The sprung arm of a vehicle's drive wheel turns on a 20 mm steel pin. This lug holds the pin's outer end, and a second support holds the other end 101 mm away.

Datum: the pin's axis; y towards the wheel, z up.

- A steel bulkhead stands at y -30. It is flat from z -6 upwards, with a bend below that.
- The underside of a steel cross beam is at z 106, from y 91 to 131.
- The pin stands still in the lug, and both supports must line up for it.
- Load: up to 800 N in any direction in the lug's plane, when the tyre slips at full grip on a bump.
- The floor is at z -36; keep 15 mm above it.
- Indoor use, 240 a year.

Two steel members lie at right angles near the pin, so I join the lug to both. It becomes a gusset that cannot fold over under the arm's push and pull. It is flat S235 plate, laser-cut and welded in.

The edge on the bulkhead is 110 mm long and starts at z -4, above the bend. The top edge runs under the beam and ends 5 mm short of its far side. Below the pin the plate reaches only to z -18, which leaves 18 mm to the floor.

At 8 mm thick the pin presses with 800/(20 × 8) = 5 MPa, so strength does not set the thickness; width for the pin and sideways stiffness do. The 20 mm hole is reamed in line with the other support after welding, since welding pulls them apart. Cut at 20 mm, it would leave the reamer nothing to cut, so the laser makes it 19 mm, with 0.5 mm all round for lining it up. I ask the other support's designer to cut that hole at 19 mm too. A guided core drill first opens both to 19.7 mm in line, and the reamer takes the rest. A 54 mm window takes out 0.14 kg and leaves at least 13 mm of plate around it.

CAD program (CadQuery, mm):

```python
"""Pivot lug, from the bulkhead to the cross beam. The origin is on the pin's axis. The plate is drawn flat: x and y here are the brief's y and z, and its thickness runs along z."""

import cadquery as cq

THICK = 8
BAY_IN = 220
FLOOR_Z = 24
BEAM_EDGES = (59, 99)
BEAM_Z = 142
PIVOT_Y = -190
PIVOT_Z = 36
PIVOT_D = 20
REAMING = 1  # the hole is cut so much smaller, and reamed to PIVOT_D in line with the other support after welding
LUG_NOSE, LUG_FOOT, LUG_SHORT, LUG_WINDOW = 18, 8, 5, (22, 66, 54)

wall, foot, top, tip = -BAY_IN - PIVOT_Y, FLOOR_Z + LUG_FOOT - PIVOT_Z, BEAM_Z - PIVOT_Z, -BEAM_EDGES[0] - PIVOT_Y - LUG_SHORT
lug = (
    cq.Workplane("XY")
    .polyline([(wall, foot), (4 - LUG_NOSE, -LUG_NOSE), (LUG_NOSE - 6, -LUG_NOSE), (tip, top), (wall, top)])
    .close()
    .extrude(THICK)
    .edges(cq.selectors.NearestToPointSelector((4 - LUG_NOSE, -LUG_NOSE, THICK / 2)))
    .fillet(15)
    .edges(cq.selectors.NearestToPointSelector((LUG_NOSE - 6, -LUG_NOSE, THICK / 2)))
    .fillet(18)
    .faces(">Z")
    .workplane(origin=(0, 0, 0))
    .pushPoints([(0, 0)])
    .hole(PIVOT_D - REAMING)
    .pushPoints([LUG_WINDOW[:2]])
    .hole(LUG_WINDOW[2])
)

result = lug
```
